Inside a robot's lift, an energy chain carries cables between a fixed and a moving upright. This bracket holds one end of the chain beside its upright.
- Datum: the middle of the upright's side face, which is 50 mm wide. x runs across that face toward the chain; z points out of it.
- Upright: two M4 threads at x −18, 16 mm apart along the upright.
- Chain's end link: 22 mm wide and 36 mm long. Its base lies in the plane x +18 and its middle at z 30. Two M3 screws, 16 mm apart along the upright, come from the chain's side.
- Load: chain and cables weigh under 1 kg.
- 480 a year, one shape for all four places.

The chain's base stands square to the face that carries it, so the part is a plain angle with one bend. It is laser-cut from 3 mm 5052-H32, which bends well at an inside radius of 3 mm.

The part spans x −24 to 18, within the 50 mm face. The flange rises to 41 mm, level with the chain's outer edge, so the end link is backed to that edge. A width of 30 mm leaves 7 mm beyond each screw's centre.

The M3 threads are cut in the sheet itself. Three millimetres give six turns, enough for under 10 N, and no nuts have to be held behind the flange. The foot has 4.5 mm clearance holes. The angle is symmetric about its middle, so one shape fits both sides and both uprights.

CAD program (CadQuery, mm):

```python
"""Chain bracket."""

import cadquery as cq

CLEAR = {2: 2.4, 3: 3.4, 4: 4.5, 5: 5.5, 6: 6.6, 8: 9}
PROFILE = (100, 50)
PROFILE_BOSS = 14
COLUMN_Y = -63
MAST_Y = 23
CHAIN = (22, 18)
CHAIN_R = 70
CHAIN_SCREWS = ((0, 8), (0, -8))
CHAIN_X = 80
CHAIN_Y = [(COLUMN_Y + MAST_Y) / 2 + way * CHAIN_R for way in (-1, 1)]
TRAY = 3

CHAIN_FACE, CHAIN_OUT = CHAIN_Y[1] - MAST_Y - CHAIN[1] / 2, CHAIN_X - PROFILE[0] / 2
CHAIN_FOLD = [(1 - PROFILE[1] / 2, 0), (CHAIN_FACE, 0), (CHAIN_FACE, CHAIN_OUT + CHAIN[0] / 2)]
CHAIN_FEET = [((PROFILE_BOSS - PROFILE[1]) / 2, y) for _, y in CHAIN_SCREWS]

bracket = (
    cq.Workplane("XZ")
    .polyline([
        *CHAIN_FOLD,
        (CHAIN_FACE - TRAY, CHAIN_FOLD[2][1]),
        (CHAIN_FACE - TRAY, TRAY),
        (CHAIN_FOLD[0][0], TRAY),
    ])
    .close()
    .extrude(15, both=True)
    .edges(cq.selectors.NearestToPointSelector((CHAIN_FACE - TRAY, 0, TRAY)))
    .fillet(TRAY)
    .edges(">X and <Z")
    .fillet(2 * TRAY)
)

feet = cq.Workplane("XY").pushPoints(CHAIN_FEET).circle(CLEAR[4] / 2).extrude(TRAY)
screws = (
    cq.Workplane("YZ", origin=(CHAIN_FACE, 0, CHAIN_OUT))
    .pushPoints([(y, x) for x, y in CHAIN_SCREWS])
    .circle(3 / 2)
    .extrude(-TRAY)
)

result = bracket.cut(feet).cut(screws)
```
